Four of these carry a sandblast cabinet; one part should fit every corner. Heights are from the workshop floor. The shell is a folded steel box with square upright corners that begins at 820 mm. Both faces of each corner have M6 clearance holes 37.5 mm from the corner, at 845 and 885 mm. A shelf with the same outline has them at 534 mm. Holes in these folded parts scatter sideways. A rubber foot takes the lower end and holds it 11 mm above the floor. On one side the door passes at 910 mm and above; on the front, an air fitting leaves 70 mm of wall beside the corner. Empty cabinet, work, grit and shelf load come to 420 + 500 + 180 + 200 = 1,300 N; on an uneven floor two legs may take it all: 650 N each. Dry workshop. 12,000 a year.

An angle wraps the shell's corner, reaches the holes on both faces and resists bending in both directions. I laser cut it from 1.5 mm DC01 steel, fold it once and powder coat it.

Each side is 55 mm wide. The screws lie 39 mm from the leg's outer corner, so 16 mm of steel remains beyond their centres. The leg runs from 11 to 900 mm, which keeps its top 10 mm under the door.

Both sides have the same three slots, so one part serves every corner. They are 15 × 7.5 mm and lie level: the screws can shift sideways to suit the bends, while the height stays set.

The weakest section is at a pair of slots, with about 116 mm² left. There 650 / 116 gives 6 MPa, so plain compression is no issue; the width is there for stiffness and for the screws.

CAD program (OpenSCAD, mm):

```openscad
// Leg, lying along y: y is the height above the workshop floor,
// and x = z = 0 is the outer corner.

$fn = 96;

HEAVY = 1.5;
CLEAR = 7.5;  // width of the slots, for M6; their length takes up the scatter of the bends
LEG_W = 55;
LEG_Z = 900;
LEG_BOLT = 39;
LEG_SLOT = 15;
LEG_ROWS = [845, 885];
SHELF_ROW = 534;
FOOT_SOLE = 11;
CORNER_R = 2;
eps = 0.1;

module slot(length, width) {
    hull()
        for (side = [-1, 1])
            translate([side * (length - width) / 2, 0])
                circle(d = width);
}

// One side of the angle, with its free corners rounded and its slots;
// it runs on past the bend.
module face() {
    difference() {
        translate([-LEG_W, FOOT_SOLE])
            offset(r = CORNER_R)
                offset(delta = -CORNER_R)
                    square([LEG_W + 2 * CORNER_R, LEG_Z - FOOT_SOLE]);
        for (z = concat(LEG_ROWS, [SHELF_ROW]))
            translate([-LEG_BOLT, z])
                slot(LEG_SLOT, CLEAR);
    }
}

module face_prism() {
    translate([0, 0, -LEG_W - 1])
        linear_extrude(LEG_W + 2)
            face();
}

// A square area rounded by r about the centre of the bend.
module bend_area(r, size) {
    translate([-2 * HEAVY - size, -2 * HEAVY - size])
        offset(r = r)
            square(size);
}

// The bent sheet, a little over size at its free edges and ends.
module angle_sheet() {
    translate([0, LEG_Z + eps, 0])
        rotate([90, 0, 0])
            linear_extrude(LEG_Z - FOOT_SOLE + 2 * eps)
                difference() {
                    bend_area(2 * HEAVY, LEG_W);
                    bend_area(HEAVY, 2 * LEG_W);
                }
}

module leg() {
    intersection() {
        angle_sheet();
        face_prism();
        mirror([1, 0, -1]) face_prism();
    }
}

leg();
```
